An inspection camera must be set in height by hand and then stay there while its carrier goes up and down.

Datum: the carrier plate's front face, midway between two M5 threads that are 22 mm apart on a level line.

- Height setting: at least 6 mm up and 6 mm down.
- Camera bracket: 12 mm thick, level, its middle 30 mm below the datum at mid-setting. It has two M4 threads in its back edge, 22 mm apart, centred 2 mm toward the camera's side.
- Camera axis: 71 mm in front of the datum and 30 mm to one side. Camera, lens and bracket weigh 0.3 kg.
- The carrier plate is flat behind the whole part.
- It travels 100 mm at 300 mm/s and stops on cushions. One per machine, 12 machines a year.

Two vertical slots do the setting. They are 5.5 mm wide with 14 mm between end centres, which gives 7 mm each way, and a pair of screws keeps the camera from turning.

The plate is 40 x 62 x 10 mm, milled from 6061-T6. Bracket screws come from behind, because the bracket's threads face the plate. Their heads would foul the carrier, so the counterbores are 4.5 mm deep for 4 mm heads and the back slides freely. It follows that bracket and slide are joined on the bench first, then hung on the carrier.

Clamping is ample. With 10 m/s² on the cushions, the camera's 0.3 kg and the slide's own 0.06 kg load the joint with about 7 N, while two tightened M5 screws hold hundreds of newtons by friction. Each M5 head sits on a plain washer, 10 mm across and 1 mm thick: bare, it would bear on only 13.5 mm² beside the slot, and a full preload of 5.5 kN would press there with about 410 MPa, while 6061-T6 yields at some 275 MPa. The washer brings that down to about 210 MPa. The screws are M5 x 20, so past washer and slide 9 mm of thread enters the carrier. Above the slots 8 mm of metal remains, so their ends don't spread under the heads.

The part in build123d (millimetres):

```python
"""Camera slide, drawn in the machine's frame: the brief's datum is at (-176, -46, 654), +x leads forward from the carrier, z is up, and the camera is toward -y."""

from itertools import product as every
from typing import NamedTuple
from build123d import *

X, Y, Z = Vector(1, 0, 0), Vector(0, 1, 0), Vector(0, 0, 1)
CUT = Mode.SUBTRACT
STANDING = (Align.CENTER, Align.CENTER, Align.MIN)
CLEARANCE = {3: 3.4, 4: 4.5, 5: 5.5, 6: 6.6, 8: 9, 10: 11}
COUNTERBORE = {3: 6.5, 4: 8, 5: 10, 6: 11, 8: 15, 10: 18}
SCREW_LENGTHS = (6, 8, 10, 12, 16, 20, 25, 30, 35, 40)
SLOT_W = {4: 5, 5: 5.5}  # of a setting slot, by its screw


class Span:
    """The room of a piece in the frame of its unit: from and to along x, y and z."""

    def __init__(self, x, y, z):
        self.x, self.y, self.z = x, y, z
        (self.x0, self.x1), (self.y0, self.y1), (self.z0, self.z1) = x, y, z
        self.xm, self.ym, self.zm = (sum(ends) / 2 for ends in (x, y, z))
        self.dx, self.dy, self.dz = (high - low for low, high in (x, y, z))


def about(middle, width):
    return (middle - width / 2, middle + width / 2)


def beyond(face, thickness):
    return tuple(sorted((face, face + thickness)))


def grid(*places):
    return list(every(*(p if isinstance(p, (tuple, list, range)) else [p] for p in places)))


def seat(origin, z_dir=Z, x_dir=None):
    return Plane(origin=origin, z_dir=z_dir, x_dir=x_dir).location


def point(place, at):
    return (place * Location(at)).position


def heading(place, way):
    return point(place, way) - place.position


class Screws(NamedTuple):
    """A screwed joint. Its points lie in the face between the pieces, and way leads from there to the heads."""

    d: int
    length: int
    way: Vector
    points: list
    thick: float
    sink: float
    standard: str

    @property
    def bite(self):
        return self.length - self.thick + self.sink

    def at(self, *places):
        return self._replace(way=heading(places[0], self.way), points=[point(place, p) for place in places for p in self.points])


def screws(d, way, thick, points, sink=None, bite=None, standard="ISO4762"):
    """The longest stock screw that enters no further than bite; its head lies flush unless sink is given."""
    sink = d + 0.5 if sink is None else sink
    length = max(n for n in SCREW_LENGTHS if n <= thick - sink + (bite or 2.3 * d))
    return Screws(d, length, way, [Vector(p) for p in points], thick, sink, standard)


class Guide(NamedTuple):
    """A miniature profile rail along x on z = 0, with its carriage."""

    width: float
    rail_height: float
    pitch: float
    height: float
    block: tuple
    holes: tuple
    length: float = 0

    def rail_screws(self):
        count = int((self.length - 10) // self.pitch) + 1
        return screws(3, Z, self.rail_height, grid([(k - (count - 1) / 2) * self.pitch for k in range(count)], 0, 0), sink=4.5)

    def block_screws(self, thick, grip):
        return screws(3, Z, thick, grid(about(0, self.holes[0]), about(0, self.holes[1]), self.height), thick - grip, 3)


GUIDE_15 = Guide(15, 10, 40, 16, (42, 32), (20, 25))
TRAY_GUIDE, OBLIQUE_GUIDE, TRAVERSE_GUIDE = (GUIDE_15._replace(length=n) for n in (110, 200, 360))
SLIDE_H = 40
HEAD_PLATE = Span(about(0, 80), (0, 12), (2, 273))
HOLDER_T = 12
PEDESTAL_BASE = Span((-461, -190), (-416, 70), (0, 12))
PEDESTAL_TOP = Span((-405, PEDESTAL_BASE.x1), PEDESTAL_BASE.y, (438, 450))
WEB = Span((-312, -300), (-300, 170), (PEDESTAL_TOP.z1, 602))
TRAVERSE_Z = 555
BED = Span(beyond(WEB.x1, 10), (WEB.y0 + 56, WEB.y1), about(TRAVERSE_Z, 92))
RAIL_SEAT_X = BED.x1 - 2
SADDLE = Span(beyond(RAIL_SEAT_X + TRAVERSE_GUIDE.height, 38), about(22, 60), about(TRAVERSE_Z, 112))
HANDLER_PLATE = Span(beyond(SADDLE.x1 + HEAD_PLATE.dy + SLIDE_H, 10), (-66, 95), (583, 742))
TRACK_X = -105
LENS_RIM = 20
CAMERA_SLIDE = Span(beyond(HANDLER_PLATE.x1, 10), beyond(HANDLER_PLATE.y0, 40), (610, 672))
CAMERA_SLIDE_SCREWS = screws(5, X, CAMERA_SLIDE.dx, grid(CAMERA_SLIDE.x0, about(CAMERA_SLIDE.ym, 22), 654), sink=0, bite=10)  # each head on a plain washer, 10 across and 1 thick
SLOT_SETTING = 14  # between the end centres of a setting slot
CAMERA_BRACKET = Span((CAMERA_SLIDE.x1, TRACK_X + LENS_RIM), CAMERA_SLIDE.y, beyond(618, HOLDER_T))
CAMERA_BRACKET_SCREWS = screws(4, -X, CAMERA_SLIDE.dx, grid(CAMERA_SLIDE.x1, about(CAMERA_SLIDE.ym - 2, 22), CAMERA_BRACKET.zm))


def plane(axis, level):
    """Its coordinates are the other two of x, y, z, in that order."""
    return Plane.YZ.offset(level) if axis == X else Plane.XZ.offset(-level) if axis == Y else Plane.XY.offset(level)


def block(x, y, z, mode=Mode.ADD):
    room = Span(*(sorted(ends) for ends in (x, y, z)))
    with Locations((room.xm, room.ym, room.zm)):
        Box(room.dx, room.dy, room.dz, mode=mode)


def blank(room):
    block(room.x, room.y, room.z)


def slots(axis, span, joint):
    """Setting slots in the place of the joint's holes."""
    with BuildSketch(plane(axis, span[0])) as outline:
        with Locations(*[tuple(plane(axis, span[0]).to_local_coords(p))[:2] for p in joint.points]):
            SlotCenterToCenter(SLOT_SETTING, SLOT_W[joint.d], rotation=90)
    extrude(outline.sketch, span[1] - span[0], dir=axis, mode=CUT)


def drilled(points, way, d, depth):
    with Locations(*[seat(p, way) for p in points]):
        Cylinder(d / 2, depth, align=STANDING, mode=CUT)


def lead_in(points, way, d, size=0.5):
    with Locations(*[seat(p, way) for p in points]):
        Cone(d / 2 + size, d / 2, size, align=STANDING, mode=CUT)


def clearance(*joints):
    """The holes of these joints in the piece that is clamped."""
    for j in joints:
        tops = [p + j.way * j.thick for p in j.points]
        drilled(j.points, j.way, CLEARANCE[j.d], j.thick)
        if j.sink:
            drilled(tops, -j.way, COUNTERBORE[j.d], j.sink)
        if j.standard == "ISO10642":
            lead_in(tops, -j.way, CLEARANCE[j.d], (2.24 * j.d - CLEARANCE[j.d]) / 2)


with BuildPart() as slide:
    blank(CAMERA_SLIDE)
    slots(X, CAMERA_SLIDE.x, CAMERA_SLIDE_SCREWS)
    clearance(CAMERA_BRACKET_SCREWS)

result = slide.part
```
